Design the plate that carries the front castor of a 180 kg cleaning robot, and its bumper. Datum is the castor's swivel axis, y rearward.

The castor is fixed from below at (±38, ±25); its own plate is 92 wide and 4 thick. Its wheel trails by 26 and brings up to 1,000 N. A 3 mm sheet-steel wall stands across the machine with its front face at y = 40, and is all that holds your plate. Behind the castor two upright ribs of 6.35 mm steel, at x = ±33, are welded to the wall's back from the level of your plate's underside upward; they are 14 deep at the foot.

A rubber bumper edge is clamped under the rim at (±70, -44), (±160, -44), (±235, -21) and (±272, 29). Two floor sensors hang at (±182, -4) and (±224, -4). The cover above is held at (±150, -4). Its inside runs 57 ahead of the axis, with corners of R 127 about (±166, 70), and the plate must stay within it.

Wet floor, 300 plates a year.

This is a cantilever with threads in it. I cut it from 6.35 mm mild steel, flat, with no bends.

In reverse the wheel runs ahead of its swivel, so the load stands up to 66 mm ahead of the wall and gives 66 N m. Even if only the castor's 92 mm of width carried that, the stress would be 66,000 / (92 x 6.35² / 6) = 107 MPa, far below the steel's 235. The thickness also gives M6 screws six turns, so the castor is screwed straight into the plate, without nuts that would stand up under the cover.

The wall is weaker than the plate. Over the same 92 mm it would see 66,000 / (92 x 3.04² / 6) = 466 MPa and yield, so the two ribs behind it must carry the castor. The load stands 76 mm ahead of their middle, and even without the wall's help they see 76,000 / (2 x 6.35 x 14² / 6) = 183 MPa, which holds.

The outline follows the cover about 1 mm inside it, which gives the bumper edge steel to be clamped against along the whole front. The edge's eight screws are M4 and the sensors' M3, all tapped in the plate; the cover's two pass through clearance holes.

Two tabs at x = ±150 enter the wall and hold the plate square for welding; powder coat follows.

The model, in CadQuery:

```python
"""Nose plate, in the machine's coordinates: the castor's swivel axis is at x = 0, y = -476, and z = 0 is the plate's underside."""

from math import cos, radians, sin, sqrt, tan
import cadquery as cq

WALL = 3  # formed covers
T3 = 3.04
T6 = 6.35
CLEAR = {3: 3.4, 4: 4.5, 5: 5.5, 6: 6.6, 8: 9, 10: 11}  # clearance holes by screw
FRONT, HALF, CORNER = -515, 294, 140  # plan at the knee
FLARE = 1.7  # sides open toward the rear
SLOT_WALL = -436
SHELF_FRONT = -536
SHELF_CORNER = 127
SHELF_OFF = 3
SHELF_POSTS = ((150, -480), (-150, -480))
CASTOR_Y = -476
CASTOR_HOLES = (76, 50)
TAB_W = 12
TAB_SINK = 0.5
TABS = {"across": (150, -150)}
CLIFF = (30, 20, 12)
FRONT_CLIFF = (203, -480)
SIDES = (1, -1)


def corners(w, h, u=0, v=0):
    return [(u + a * w / 2, v + b * h / 2) for a in SIDES for b in SIDES]


FRONT_CLIFF_SCREWS = [(a * FRONT_CLIFF[0] + b * (CLIFF[0] / 2 + 6), FRONT_CLIFF[1]) for a in SIDES for b in SIDES]
EDGE_SCREWS = [(s * x, y) for s in SIDES for x, y in ((70, -520), (160, -520), (235, -497), (272, -447))]

# The rounded front corners run right up to the slot wall
r = SHELF_CORNER + SHELF_OFF - WALL - 1.2
centre_y = SHELF_FRONT + SHELF_OFF + SHELF_CORNER
centre_x = HALF - CORNER + (CORNER - SHELF_CORNER) / cos(radians(FLARE)) + (centre_y - FRONT - CORNER) * tan(radians(FLARE))
front = centre_y - r
rear_x = centre_x + sqrt(r**2 - (SLOT_WALL - centre_y) ** 2)
middle_x, middle_y = centre_x + r * sin(radians(45)), centre_y - r * cos(radians(45))

plate = (
    cq.Workplane("XY")
    .moveTo(-centre_x, front)
    .lineTo(centre_x, front)
    .threePointArc((middle_x, middle_y), (rear_x, SLOT_WALL))
    .lineTo(-rear_x, SLOT_WALL)
    .threePointArc((-middle_x, middle_y), (-centre_x, front))
    .close()
    .extrude(T6)
)

# Tabs that enter the sheet behind
tip = T3 - TAB_SINK
tab = (
    cq.Workplane("XY")
    .polyline([
        (TAB_W / 2, -2), (TAB_W / 2, tip - 0.8), (TAB_W / 2 - 0.8, tip),
        (-TAB_W / 2 + 0.8, tip), (-TAB_W / 2, tip - 0.8), (-TAB_W / 2, -2),
    ])
    .close()
    .extrude(T6)
)
for x in TABS["across"]:
    plate = plate.union(tab.translate((x, SLOT_WALL, 0)))

# Holes of 3, 4 and 6 are tapped
result = (
    plate.faces(">Z").workplane(origin=(0, 0, 0))
    .pushPoints(corners(*CASTOR_HOLES, 0, CASTOR_Y)).hole(6)
    .pushPoints(EDGE_SCREWS).hole(4)
    .pushPoints(FRONT_CLIFF_SCREWS).hole(3)
    .pushPoints(SHELF_POSTS).hole(CLEAR[4])
)
```
